Design the central pinion of a planetary gearbox. It takes up to 9 N m at 3,000 rpm, both ways, in grease at about 85 °C.

Measure from the end face of the steel hub that drives it. The hub has a 10 mm bore, 14 mm deep, and is 25 mm outside; the pinion is to be fixed in it for good. Three planets run round it with their axes on an 18 mm radius. They have 27 teeth of module 0.8, 20 degrees, and are 12 mm wide, from 4.4 to 16.4 mm ahead of the hub's face. The carrier around them leaves a 22 mm hole, closed at 18.5 mm.

Low play counts: the whole gearbox may lose 10 arcmin at its output. 300 a year.

The centre distance fixes the teeth: 2 × 18/0.8 - 27 = 18. Each of three meshes carries 9/(3 × 0.0072) = 417 N, or 140 MPa at the tooth's root. Contact pressure, near 950 MPa, is what calls for a hard surface, so the gear is 16MnCr5, hobbed and case-hardened.

The teeth are 13.5 mm long, from 3.5 to 17 mm, and overlap the planets at both ends. The 12 mm neck behind them is smaller than the 12.4 mm root circle, so the hob runs out freely. For low play the teeth are thinned by only 0.014 mm as hardened.

A shank 11 mm long, ground to 10.025 mm, is pressed into the hub. Its grip gives about 220 MPa, which holds 220 × π × 10 × 9 × 0.12 × 5 = 37 N m, so no key is needed. An undercut lets the shoulder sit flat on the hub.

The part in CadQuery (millimetres):

```python
"""Sun gear."""

import math
import cadquery as cq

LEAD_IN = 0.5  # chamfer of bores, spigots and shaft ends
SUN_GRIP = 0.025
UNDERCUT_R, UNDERCUT_DEPTH = 0.5, 0.25  # run-out for the grinding wheel at a shoulder
MODULE, PRESSURE_ANGLE = 0.8, 20
TOOTH_THINNING, QUENCH_GROWTH = 0.018, 0.00075  # sun and planets are hobbed this thin and grow by this share; they are drawn as hardened
SUN_TEETH = 18
SUN_SHANK_D, SUN_SHANK_L, SUN_NECK_D, SUN_NECK_L, SUN_W = 10, 11, 12, 3.5, 13.5


def polar(r, angle):
    return r * math.cos(math.radians(angle)), r * math.sin(math.radians(angle))


def flank(teeth, inner, outer, thinning):
    """(radius, angle from the tooth's middle) up an involute flank."""
    alpha, pitch_r = math.radians(PRESSURE_ANGLE), MODULE * teeth / 2
    base = pitch_r * math.cos(alpha)
    half = (math.pi * MODULE / 2 - thinning) / (2 * pitch_r) + math.tan(alpha) - alpha
    low, high = (math.sqrt(max((r / base) ** 2 - 1, 0)) for r in (inner, outer))
    rolls = [low + (high - low) * k / 4 for k in range(5)]
    return [(base * math.hypot(1, t), math.degrees(half - t + math.atan(t))) for t in rolls]


def gear_sketch(teeth, inner, outer, thinning):
    """A toothed outline between two radii, with a tooth on +x."""
    rise, step = flank(teeth, inner, outer, thinning), 360 / teeth
    foot = rise[0][1]
    outline = cq.Workplane("XY").moveTo(*polar(inner, -foot))
    for k in range(teeth):
        middle = k * step
        up = [polar(r, middle - a) for r, a in rise]
        down = [polar(r, middle + a) for r, a in reversed(rise)]
        outline = (
            outline.lineTo(*up[0])
            .spline(up[1:], includeCurrent=True)
            .threePointArc(polar(outer, middle), down[0])
            .spline(down[1:], includeCurrent=True)
            .lineTo(*polar(inner, middle + foot))
            .threePointArc(polar(inner, middle + step / 2), polar(inner, middle + step - foot))
        )
    return outline.close()


def spur_sketch(teeth):
    swell = QUENCH_GROWTH * MODULE * teeth * math.tan(math.radians(PRESSURE_ANGLE))
    return gear_sketch(teeth, MODULE * (teeth / 2 - 1.25), MODULE * (teeth / 2 + 1.1), TOOTH_THINNING - swell)


shank_r = (SUN_SHANK_D + SUN_GRIP) / 2
neck_r = SUN_NECK_D / 2
tip_r = MODULE * (SUN_TEETH + 2) / 2
top = SUN_NECK_L + SUN_W
undercut_half = math.sqrt(UNDERCUT_R**2 - (UNDERCUT_R - UNDERCUT_DEPTH) ** 2)  # half the undercut's opening in the shank

blank = (
    cq.Workplane("XZ")
    .moveTo(0, -SUN_SHANK_L)
    .lineTo(shank_r - LEAD_IN, -SUN_SHANK_L)
    .lineTo(shank_r, -SUN_SHANK_L + LEAD_IN)
    .lineTo(shank_r, -UNDERCUT_R - undercut_half)
    .threePointArc((shank_r - UNDERCUT_DEPTH, -UNDERCUT_R), (shank_r, -UNDERCUT_R + undercut_half))
    .lineTo(shank_r, 0)
    .lineTo(neck_r, 0)
    .lineTo(neck_r, SUN_NECK_L)
    .lineTo(tip_r - LEAD_IN, SUN_NECK_L)
    .lineTo(tip_r, SUN_NECK_L + LEAD_IN)
    .lineTo(tip_r, top - LEAD_IN)
    .lineTo(tip_r - LEAD_IN, top)
    .lineTo(0, top)
    .close()
    .revolve(360, (0, 0, 0), (0, 1, 0))
)

result = blank.intersect(spur_sketch(SUN_TEETH).extrude(top, both=True))
```
